An air gripper sold under a brand's name has to show its type and pressure range for as long as it is in use. The place for this is a flat strip of anodised aluminium down the middle of one broad face, 58 mm high and 0.3 mm below the faces on which brackets seat. Switch grooves open at 5.6 mm to each side of the strip's centre line and must stay free, so that switches can slide in. Expect greasy fingers and a dry machine hall. The yearly need is 20,000.

A bracket may lie flat across the whole face, so whatever carries the print must be thinner than 0.3 mm. Self-adhesive polyester film of 0.1 mm stays 0.2 mm below the bracket, and it stands up to grease better than paper.

The strip between the grooves is 11.2 mm wide. I make the label 9 mm wide, which leaves 1.1 mm on each side for the grooves' rounded lips and for hand placing. A height of 35 mm gives the type and the pressure range room when they are printed along the strip. The corners are rounded to 1 mm, because a sharp corner is where a film starts to peel. The outline is cut on a steel-rule die.

The part in FreeCAD (millimetres):

```python
"""Label."""

import FreeCAD as App
import Part
from FreeCAD import Vector

LABEL_W = 9
LABEL_H = 35
LABEL_T = 0.1
LABEL_R = 1

label = Part.makeBox(LABEL_W, LABEL_H, LABEL_T, Vector(-LABEL_W / 2, -LABEL_H / 2, 0))
corners = [e for e in label.Edges if e.BoundBox.ZLength > LABEL_T / 2]
label = label.makeFillet(LABEL_R, corners)

result = label
Part.show(result)
```
